A shaft seal's housing needs a lid that also holds the upper bearing. Take heights from the housing's top face, which is 170 mm across, has a 105 mm bore and carries ten M8 threads on 148 mm and an O-ring. The bearing cup's face lies 4 mm below it and pushes up with 2.7 kN at most; only the ring outside 96 mm may be touched. A 74.9 mm sleeve turns in the middle, and a 127 mm collar turns above, from 19 mm up. A rubber ring round the sleeve, for standstill, needs a groove 92 mm across and 7 mm high, fed with 5 bar nitrogen through an M6 fitting with a 10 mm washer. Two lifting lugs, 180° apart, each bring 440 N through two M6 screws, 13 mm apart and 77 mm from the axis. The top also needs six M5 and six M6 threads, 6 mm deep, on a 115 mm circle. Water spilt on top must stay out. 200 a year, in plant air.

No vessel gas reaches the lid in normal running, so 304 is enough. It is turned, with spigot and face in one chucking, then drilled.

The 12 mm thickness comes from the 7 mm groove with 2.5 mm left on each side. It also gives the lug screws a full thread. The M8 heads are sunk 8.5 mm; the 3.5 mm under them carries only 0.27 kN a screw from the bearing.

The spigot is 104.94 mm across, 4 mm deep and bored to 96 mm, so it centres the lid and bears on the cup alone. The 76 mm bore clears the sleeve by 0.55 mm. Round it a rim 2 mm high keeps spilt water from running in.

The gas port enters from the side at mid-thickness and meets the groove. Six M5 and six M6 threads on a 115 mm circle complete the top.

The model, in CadQuery:

```python
"""Cover."""

import math

import cadquery as cq

BREAK = 0.5
FIT = 0.03  # play of a centring fit, off the shaft
PITCH = {4: 0.7, 5: 0.8, 6: 1, 8: 1.25, 10: 1.5}
CLEAR = {4: 4.5, 6: 6.6, 8: 9}
SINK_D, SINK_DEPTH = 15, 8.5  # counterbore of an M8 socket screw
COVER_D, COVER_T, COVER_BORE, COVER_SPIGOT = 172, 12, 76, 4  # bore and spigot
RIM_D, RIM_H = 84, 2  # keeps spills on the cover from its bore
COVER_CIRCLE = 148
COVER_SCREWS = 10
SMALL_CIRCLE, SMALL_HOLES, SMALL_TAP = 115, 6, 6
SMALL_START = {6: 36, 5: 6}  # thread: angle of its first hole
STOP_D, STOP_H = 92, 7  # groove of the emergency ring
GAS_ANGLE, GAS_TAP, GAS_SPOT = 85, 9, 10.5  # M6 port for the emergency gas
BEARING_D = 105
ABUTMENT = 96
LUG_ANGLE = 18
LUG_SCREW_R = 77
LUG_SCREW_GAP = 13
SPOT_DEPTH = 1  # the washers stand proud of their spot faces, so that the fittings bear on them alone


def radial(angle, diameter, z):
    """A place on a round face, its z axis pointing outward."""
    x, y = math.cos(math.radians(angle)), math.sin(math.radians(angle))
    return cq.Workplane(cq.Plane((x * diameter / 2, y * diameter / 2, z), (0, 0, -1), (x, y, 0)))


spigot = BEARING_D - 2 * FIT
top = cq.Workplane("XY", origin=(0, 0, COVER_T))

disc = cq.Workplane("XY").circle(COVER_D / 2).extrude(COVER_T).faces("|Z").edges().chamfer(BREAK)
rim = top.circle(RIM_D / 2).extrude(RIM_H).faces(">Z").edges().chamfer(BREAK)
centring = cq.Workplane("XY").circle(spigot / 2).extrude(-COVER_SPIGOT).faces("<Z").edges().chamfer(BREAK)
recess = cq.Workplane("XY").circle(ABUTMENT / 2).extrude(-COVER_SPIGOT)
bore = cq.Workplane("XY").circle(COVER_BORE / 2).extrude(COVER_T + RIM_H)
groove = cq.Workplane("XY", origin=(0, 0, (COVER_T - STOP_H) / 2)).circle(STOP_D / 2).extrude(STOP_H)

cover = (
    disc.union(rim)
    .union(centring.cut(recess))
    .cut(bore)
    .edges("%CIRCLE")
    .edges(cq.selectors.RadiusNthSelector(0))
    .chamfer(BREAK)
    .cut(groove)
)

cover = (
    cover.copyWorkplane(top)
    .polarArray(COVER_CIRCLE / 2, 0, 360, COVER_SCREWS)
    .cboreHole(CLEAR[8], SINK_D, SINK_DEPTH)
)

# blind metric threads, drilled two pitches deeper
for thread, start in SMALL_START.items():
    for d, depth in ((thread, SMALL_TAP), (thread - PITCH[thread], SMALL_TAP + 2 * PITCH[thread])):
        cover = cover.copyWorkplane(top).polarArray(SMALL_CIRCLE / 2, start, 360, SMALL_HOLES).hole(d, depth)

cover = (
    cover.copyWorkplane(top.transformed(rotate=(0, 0, LUG_ANGLE)))
    .rarray(2 * LUG_SCREW_R, LUG_SCREW_GAP, 2, 2)
    .hole(6)
)

gas = radial(GAS_ANGLE, COVER_D, COVER_T / 2)
cover = cover.copyWorkplane(gas).pushPoints([(0, 0)]).cboreHole(6, GAS_SPOT, SPOT_DEPTH, GAS_TAP)
cover = cover.copyWorkplane(gas).pushPoints([(0, 0)]).hole(6 - PITCH[6], (COVER_D - STOP_D) / 2 + 1)

result = cover
```
